Under the car's battery tray goes a circuit board that also gives pupils somewhere to clip on. Please design its outline and holes; the circuit is separate. 5,000 a year, indoor use.

Datum: the tray's centre. The tray is 58.4 mm along x and 48.5 mm along y. An M2.5 bolt comes through at (0, 7.75). Two contact tails, 1.2 by 0.3 mm, come through for soldering at (27.55, −15.5) and (−27.55, 15.5). The tray's moulding gate leaves a stub at the centre, under 4 mm across.

On the +x side pupils fix crocodile clips, two places for plus and two for minus. A clip's jaws are up to 3.6 mm wide, and pushed home they reach about 10 mm past the edge that stops them, and may at most touch the tray, which is plastic. A slide switch and two lamps share that side. Thin wires may be soldered there too.

The board is 1.6 mm FR4, cut by the board house with the panel. It is as wide as the tray, 48.5 mm, and ends 0.3 mm past it on the −x side. On the +x side it runs out to x = 40, a ledge of 10.8 mm, so a clip pushed home gets almost its full bite and at worst touches the tray's plastic wall.

The four pads lie from y = −3.5 to 19.5, toward one end of the ledge, which leaves the other end for the switch and lamps. The two minus pads are together and so are the two plus pads. Each has a 3.6 mm hole for the clip's teeth, a notch in the edge to guide the jaws, and a 0.8 mm hole for a soldered wire.

The bolt hole is 2.7 mm. The tail holes are 1.6 mm, as a tail measures 1.24 mm across its corners. A 4 mm hole at the centre swallows the gate stub, so the tray sits flat.

The model, in build123d:

```python
"""Battery board."""

from math import hypot
from build123d import *

PCB_T, PCB_R = 1.6, 2
PAD_HOLE, PAD_EDGE, NOTCH_W, NOTCH_DEPTH, NOTCH_R = 3.6, 4.5, 4.6, 0.8, 0.6
WIRE_HOLE, WIRE_HOLE_IN, WIRE_HOLE_ASIDE = 0.8, 3, 1.3  # a small hole for soldered wires beside each pad
CELL_ROOM = 14.7
TRAY_L = 58.4
TRAY_W = 48.5
END_WALL = 1.5
DIVIDER_T = 0.8
CELL_PITCH = CELL_ROOM + DIVIDER_T
STRIP_T = 0.3
TAIL_HOLE = 1.6
BOLT_HOLE = 2.7
BOLT_Y = CELL_PITCH / 2
TAIL_X = TRAY_L / 2 - END_WALL - STRIP_T / 2
BOARD_FROM, BOARD_TO = -29.5, 40
GATE_HOLE = 4  # in the board, under the middle of the tray: it takes the stub of the tray's gate
BOARD_PAD_X = BOARD_TO - PAD_EDGE
BOARD_PADS = [-3.5, 4, 12, 19.5]  # minus, minus, plus, plus


def outline(points):
    """A closed outline through (x, y) or (x, y, corner radius)."""
    with BuildSketch() as sketch:
        corners = [p[:2] for p in points]
        clockwise = sum(a[0] * b[1] - a[1] * b[0] for a, b in zip(corners, corners[1:] + corners[:1])) < 0
        Polygon(*(corners[::-1] if clockwise else corners), align=None)
        for radius in sorted({p[2] for p in points if len(p) == 3}):
            vertices = sketch.vertices()
            fillet([min(vertices, key=lambda v: hypot(v.X - p[0], v.Y - p[1])) for p in points if p[2:] == (radius,)], radius)
    return sketch.sketch


def notched_edge(x, pads):
    """The corners of a board's edge at x, set back at each pad to guide a clip's jaws."""
    inner, outer = NOTCH_W / 2 - NOTCH_DEPTH / 2, NOTCH_W / 2 + NOTCH_DEPTH / 2
    return [p for y in pads for p in ((x, y - outer, NOTCH_R), (x - NOTCH_DEPTH, y - inner, NOTCH_R),
                                      (x - NOTCH_DEPTH, y + inner, NOTCH_R), (x, y + outer, NOTCH_R))]


def wire_holes(x, pads):
    """The small holes of pairs of pads, which lean toward each other."""
    return [(x - WIRE_HOLE_IN * (1 if x > 0 else -1), y + WIRE_HOLE_ASIDE * (-1) ** k) for k, y in enumerate(pads)]


def battery_board_corners():
    y = TRAY_W / 2
    return [(BOARD_FROM, -y, PCB_R), (BOARD_TO, -y, PCB_R / 2), *notched_edge(BOARD_TO, BOARD_PADS), (BOARD_TO, y, PCB_R / 2), (BOARD_FROM, y, PCB_R)]


with BuildPart() as board:
    with BuildSketch():
        add(outline(battery_board_corners()))
        with Locations(*[(BOARD_PAD_X, y) for y in BOARD_PADS]):
            Circle(PAD_HOLE / 2, mode=Mode.SUBTRACT)
        with Locations(*wire_holes(BOARD_PAD_X, BOARD_PADS)):
            Circle(WIRE_HOLE / 2, mode=Mode.SUBTRACT)
        with Locations((TAIL_X, -CELL_PITCH), (-TAIL_X, CELL_PITCH)):
            Circle(TAIL_HOLE / 2, mode=Mode.SUBTRACT)
        with Locations((0, BOLT_Y)):
            Circle(BOLT_HOLE / 2, mode=Mode.SUBTRACT)
        Circle(GATE_HOLE / 2, mode=Mode.SUBTRACT)
    extrude(amount=PCB_T)

result = board.part
```
